- Holds a robot's stop button under the edge of a shelf, facing outward.
- Datum: on the shelf's underside, in the plane of the button's panel face; y inward, z up.
- Button: M7 x 0.75 bush, panel nut 10 mm across flats in front, body 9.5 mm across reaching to y 14, axis at z −10.
- Shelf: 2 mm sheet, M3 x 8 screws from above at (±5, 14).
- A support rod at (16, 4) carries a nut 8.1 mm across its corners.
- It may be struck in haste: 50 N on the button.
- Indoors; one a year.

Two faces at right angles are all this needs, so a short length of 20 x 20 x 2 angle in 6063 will do, sawn and drilled. It is 20 mm long.

Struck with 50 N, the upright bends at the heel: 50 x 10 / (20 x 2² / 6) = 37.5 MPa, well within the alloy. The button's hole, 7.2 mm, lies level with the force, where the upright hardly bends.

At 20 mm the piece leaves nearly 2 mm to the corner of the support rod's nut. The top leg has two 4.2 mm holes for clinch nuts, so both screws go in from above and nobody has to hold a nut beside the button. The screws' ends pass close over the button's body but miss it, as they stand to either side of its crown.

The clinch nuts set the length. M3 clinch nuts call for 4.8 mm from hole centre to edge, and 20 mm gives them 5 mm. A piece of 19 mm would give only 4.5 mm, and pressing them in might bulge the sawn ends.

CAD program (OpenSCAD, mm):

```openscad
// Button bracket. A length of angle under the shelf; it faces -y.

$fn = 96;

PLATE_T = 2;
CLINCH_D = 4.2;
ANGLE_W = 20;
BUTTON_DROP = 10;
BUTTON_BRACKET_L = 20; // 5 from the clinch nuts' centres to the sawn ends
BUTTON_HOLE_D = 7.2;
BUTTON_SCREWS = [[-5, 14], [5, 14]];

eps = 0.01;

// A stock angle with its heel at the origin; the signs of the legs say where they point.
module angle_section(a, b, t) {
    ta = t * sign(a);
    tb = t * sign(b);
    polygon([[0, 0], [a, 0], [a, tb], [ta, tb], [ta, b], [0, b]]);
}

module bracket() {
    difference() {
        rotate([90, 0, 90])
            linear_extrude(height = BUTTON_BRACKET_L, center = true)
                angle_section(ANGLE_W, -ANGLE_W, PLATE_T);

        translate([0, -eps, -BUTTON_DROP])
            rotate([-90, 0, 0])
                cylinder(d = BUTTON_HOLE_D, h = PLATE_T + 2 * eps);

        for (p = BUTTON_SCREWS)
            translate([p[0], p[1], -PLATE_T - eps])
                cylinder(d = CLINCH_D, h = PLATE_T + 2 * eps);
    }
}

bracket();
```
